- Seals and centres a steel needle in the nose of a glass syringe, and keeps the cement in front of it away from the sample behind it.
- Datum: the shoulder at the bottom of the glass seat, which is also the syringe's zero. The seat is 0.95 mm, +0.025/0, and runs 7 mm forward to the nose. Behind the shoulder the bore is 0.84 mm.
- Needle: 0.5 mm, +0.02/0, on the axis, its square end level with the shoulder.
- At least 4.5 mm of the seat must stay free for cement.
- Sees 6 bar, 10 to 70 °C, water, ethanol, acetone and hexane.
- The glass must not be wedged by anything hard.
- 20,000 a year.

Something soft, solvent-proof and tight on two diameters at once: a cut length of PTFE tube does it, with no moulding or turning.

The fits come from the worst pairs. An outside of 1 ±0.015 mm is 0.01 to 0.065 mm tight in the seat. A bore of 0.45 ±0.04 mm is 0.01 to 0.11 mm tight on the needle. So even the loosest pair is still a press fit. At nominal sizes the wall goes from 0.275 to 0.225 mm, an 18% squeeze that PTFE takes by growing longer.

That growth sets the length. Cut at 1.6 mm, the bush ends up at 2.2 mm at most, which leaves 4.8 mm for cement. The ends are square, because the rear one lies against the shoulder, flush with the needle. Since it locates from that end, its length doesn't move zero.

The part in CadQuery (millimetres):

```python
"""Needle bush."""

import cadquery as cq

BUSH_D, BUSH_BORE, BUSH_L = 1, 0.45, 1.6  # tight on the needle and in the seat

result = (
    cq.Workplane("XY")
    .circle(BUSH_D / 2)
    .circle(BUSH_BORE / 2)
    .extrude(BUSH_L)
)
```
